A small motor drives each rotor of a toy drone through one pair of gears. This is the gear on the motor.

- It sits on a knurled 1 mm steel shaft that points down and ends at z -3.7. It goes on from below by pressing, and must not slip or creep off. Above it, the housing begins at z -0.5.
- Its mate is an acetal gear: 65 teeth, module 0.3, 20° pressure angle, profile shift -0.4, teeth thinned by 0.08 mm. The mate's teeth lie between z -3 and -1.
- Shaft centres are 11.25 mm apart, the ratio is 6.5 to 1, and total backlash is 0.1 mm.
- Torque reaches 1.14 mN m and speed about 34,000 rpm, without grease.
- 200,000 a year, four to a craft.

Ratio and mate call for 10 teeth of module 0.3. A plain 10-tooth gear would be undercut at its roots, so the profile is shifted outward by 0.4. That nearly removes the undercut and leaves 0.7 mm between bore and root. The teeth are thinned by 0.02 mm, which completes the 0.1 mm of backlash.

The tooth force is 1.14 N mm / 1.5 mm = 0.76 N, light enough for plastic. PA6 suits it because nylon runs well against acetal when dry, and it is quiet.

The gear is 3 mm long, from z -3.6 to -0.6. It covers the mate's 2 mm with 0.4 mm or more to spare at each end in flight, so the motor's height is not critical. The bore is 0.98 mm, tight on the shaft, and a chamfer at the upper end leads the shaft in.

It is injection moulded, with teeth and bore in the same half of the mould so that they run true.

The model, in FreeCAD:

```python
"""Pinion."""

from math import acos, cos, degrees, pi, radians, sin, tan

import FreeCAD as App
import Part
from FreeCAD import Vector

MOTOR_SHAFT_D = 1
MODULE = 0.3
PINION_TEETH = 10
SHIFT = 0.4
PINION_LOW = -3.6
PINION_FACE = 3


def polar(r, angle):
    return Vector(r * cos(radians(angle)), r * sin(radians(angle)), 0)


def bore(points, d, start, end):
    """Short holes without draft."""
    return [Part.makeCylinder(d / 2, abs(end - start), Vector(x, y, start), Vector(0, 0, end - start)) for x, y in points]


def lead_in(points, d, mouth, depth):
    """A chamfer at the mouth of holes of diameter d; a negative depth runs downward."""
    wide = d / 2 + abs(depth) * tan(radians(30))
    return [Part.makeCone(wide, d / 2, abs(depth), Vector(x, y, mouth), Vector(0, 0, depth)) for x, y in points]


def teeth(count, shift, thinner):
    """An involute spur gear's outline, 20 degrees, with a tooth on +x."""
    pitch = MODULE * count / 2
    base, tip, root = pitch * cos(radians(20)), pitch + MODULE * (1 + shift), pitch - MODULE * (1.4 - shift)
    involute = lambda angle: tan(angle) - angle
    half = lambda r: degrees((MODULE * (pi / 2 + 2 * shift * tan(radians(20))) - thinner) / (2 * pitch) + involute(radians(20)) - involute(acos(min(base / r, 1))))
    start = max(base, root)
    edges = []
    for angle in (360 * k / count for k in range(count)):
        low, high = [[polar(r, angle + side * half(r)) for r in (start, (start + tip) / 2, tip)] for side in (-1, 1)]
        if start > root:
            edges.append(Part.LineSegment(polar(root, angle - half(root)), low[0]).toShape())
        edges.append(Part.Arc(*low).toShape())
        edges.append(Part.LineSegment(low[2], high[2]).toShape())
        edges.append(Part.Arc(*reversed(high)).toShape())
        if start > root:
            edges.append(Part.LineSegment(high[0], polar(root, angle + half(root))).toShape())
        edges.append(Part.LineSegment(polar(root, angle + half(root)), polar(root, angle + 360 / count - half(root))).toShape())
    return Part.Face(Part.Wire(edges))


def make_pinion():
    outline = teeth(PINION_TEETH, SHIFT, 0.02).translated(Vector(0, 0, PINION_LOW))
    part = outline.extrude(Vector(0, 0, PINION_FACE))
    part = part.cut(bore([(0, 0)], MOTOR_SHAFT_D - 0.02, PINION_LOW, 0))
    part = part.cut(lead_in([(0, 0)], MOTOR_SHAFT_D - 0.02, PINION_LOW + PINION_FACE, -0.2))
    return part


result = make_pinion()
Part.show(result)
```
